This hollow shaft carries the motor's magnet ring in a small robot joint and drives the first sun gear. Measured from its front end, in mm:

- Ball bearings 10 x 15 x 4 at 0.5 to 4.5 and 12.3 to 16.3. Their holders are 18 across and reach inside the magnet ring.
- Magnet ring: bore 19, from 3.4 to 13.4, bonded.
- The sun's steel stem, 7.23 across and 11 long, enters from the front. Its bore is 5.7.
- A felt ring, 7.2 across and 1.5 thick, lies behind the stem.
- A 5.4 tube runs through everything at another speed.
- An encoder wheel with a 10.02 bore stands on the rear bearing, from 16.3 to 17.4. A magnet begins at 17.8.
- Peak torque 0.36 N·m, up to 2400 rpm.

Yearly need: 12,000.

Space along the axis is short, so both bearings reach into the magnet ring and the shaft is a spool: two 10.008 mm journals with an 18.96 mm hub between them. The hub is 6.8 mm long and stays 0.5 mm clear of each bearing holder. Low collars of 11.2 mm touch only the bearings' inner rings.

I turn it from 7075, which is light to accelerate. The sun's stem must not swell the front journal, whose wall is only 1.4 mm. So the bore is 7.25 mm there and lets the stem pass freely; it narrows to 7.2 under the thick hub, where the stem is pressed over 6 mm. At 0.36 N·m that joint carries 100 N on 136 mm², under 1 MPa of shear.

Behind the stem the same bore goes on for 1.5 mm and ends at a step, which shuts the felt in. From there a 5.7 mm bore clears the tube. The shaft ends at 17.4, 0.4 mm before the magnet.

The model, in build123d:

```python
"""Small rotor shaft. z runs rearward from the joint's output face, so the shaft's front end, from which the brief measures, is at z = 15.8."""

from types import SimpleNamespace
from build123d import *

BEARING_FIT = 0.008  # of a journal in its bearing, k5
BOND = 0.04  # play of a bonded seat
LEAD = 0.3
SEAT_LEAD = 0.2
STAGE_RATIO = 4
RATIO = STAGE_RATIO ** 2
EFFICIENCY = 0.88  # each stage loses 2 % in its teeth and 4 % in its bushes
FACE_GAP = 0.5  # the housing's nose stands back from the output face
LIP = 1.0
CROSS_ROLLER_W, CARRIER_COLLAR = 5, 0.8
BUSH_PROUD, END_PLAY, WASHER_T = 0.15, 0.05, 0.2  # a planet's bush stands out of both its faces, so the teeth rub on nothing
WINDING, WINDING_GAP = 2.0, 0.4  # end windings
WEB = 1.0
RECESS = 2.6  # room for chips and encoders under the driver board
BOARD_T = 1.0
PLUG_ROOM = 3.8
MAGNET_T, MAGNET_GAP = 1.2, 0.4  # to the board, and to the code wheel
SEAL_T = 1.5
SHIELD_LIP = 0.5  # behind a rotor bearing


def stage(width, pin, press, bush, z):
    """A planetary stage whose carrier's face is at z: its planets' width, pins and bushes.
    The pins are needle rollers, true to 0.002 and never longer than their size; their holes are reamed smaller by press."""
    length = width + 2 * BUSH_PROUD
    return SimpleNamespace(width=width, pin=pin, hole=pin[0] - press, bush=bush, length=length, z=z, planet_z=z + END_PLAY + BUSH_PROUD, end=z + length + 2 * END_PLAY)


def drive_size(**sizes):
    """A module's sizes, with the stations along its axis worked out from them."""
    m = SimpleNamespace(**sizes)
    m.ring_teeth = (STAGE_RATIO - 1) * m.teeth
    m.ring_module = m.module + m.closure / m.ring_teeth
    m.orbit = m.module * m.teeth
    m.mount_z = FACE_GAP + m.plate
    m.bearing_z = FACE_GAP + LIP
    m.ring_z = m.bearing_z + CROSS_ROLLER_W
    m.output = stage(*m.output, m.ring_z + CARRIER_COLLAR)
    m.input = stage(*m.input, m.output.end + m.disc)
    m.output.pin_z, m.input.pin_z = m.output.end - 2 * END_PLAY - m.output.pin[1], m.output.end
    m.front_z = m.input.end + WASHER_T
    m.stack_z = m.front_z + WEB + WINDING_GAP + WINDING
    m.rear_z = m.stack_z + m.stack + WINDING + WINDING_GAP
    m.board_z = m.rear_z + WEB + RECESS
    m.cover_z = m.board_z + BOARD_T
    m.length = m.cover_z + PLUG_ROOM + WEB
    m.boss = SHIELD_LIP + m.rotor_bearing[2]
    m.shield_d = m.stator - 1
    m.rear_d = m.stator + 1
    m.board_d = m.rear_d - 0.6
    m.cover_r = m.rear_d / 2 - 2.4
    m.phase_r = m.stator / 2 - 3
    m.race = (m.bearing[0] + m.bearing[1]) / 2
    m.lip = m.race + 1
    m.tube_bore, m.spigot, m.tube = m.tube
    m.tube_end = m.board_z - MAGNET_GAP
    m.magnet_z = m.tube_end - MAGNET_T
    m.shaft_end = m.magnet_z - MAGNET_GAP
    m.code_z = m.rear_z + WEB - SHIELD_LIP
    m.seal_z = m.front_z + SUN_SPIGOT
    m.rim_mouth = m.board_d / 2 - 5  # a socket's mouth, from the axis
    m.rated = round(m.motor * RATIO * EFFICIENCY, 1)
    return m


SUN_SPIGOT, SUN_RELIEF = 11, 0.05  # it passes freely through the thin journal, and is pressed into the thick hub
SMALL = drive_size(name="Small", d=42, nose=33, plate=3, mount_screw=2, mount_circle=38, out_screw=2.5, out_circle=14.5, pilot=8, dowel_r=8.3,
                   mount_depth=6.5, out_depth=6, bearing=(20, 31),
                   module=0.3, teeth=27, ring=32, closure=0.02, output=(3, (2.5, 9.8), 0.02, 4), input=(1.7, (2.5, 4.8), 0.02, 4), disc=2.8, washer=(13, 19), hub=7.2, sun_bore=5.7,
                   stator=38, stack=10, air=25, rotor_bore=19, rotor_bearing=(10, 15, 4), tube=(4.3, 5, 5.4), guide=(4.2, 6.8, 9), magnet=10, code_r=7.95,
                   ways=4, bore_mouth=None, tie_r=10.5, motor=0.175, peak=5)


def half_section(points):
    """A face to revolve about z, from its (radius, z) corners."""
    with BuildSketch(Plane.XZ) as section_:
        Polygon(*points, align=None)
    return section_.sketch


def shaft_outside(m):
    journal, collar, hub = (m.rotor_bearing[0] + BEARING_FIT) / 2, m.rotor_bearing[0] / 2 + 0.6, (m.rotor_bore - BOND) / 2
    a, b = m.front_z + m.boss, m.rear_z + WEB - m.boss
    return [(journal - LEAD, m.front_z), (journal, m.front_z + LEAD), (journal, a), (collar, a), (collar, a + 0.5), (hub, a + 0.5),
            (hub, b - 0.5), (collar, b - 0.5), (collar, b), (journal, b), (journal, m.shaft_end - SEAT_LEAD), (journal - SEAT_LEAD, m.shaft_end)]


def shaft_inside(m):
    relief, step = (m.hub + SUN_RELIEF) / 2, m.front_z + m.boss + 0.5
    return [(relief, m.front_z), (relief, step), (m.hub / 2, step), (m.hub / 2, m.seal_z + SEAL_T), (m.sun_bore / 2, m.seal_z + SEAL_T), (m.sun_bore / 2, m.shaft_end)]


m = SMALL

with BuildPart() as shaft:
    revolve(half_section(shaft_outside(m) + shaft_inside(m)[::-1]), Axis.Z)

result = shaft.part
```
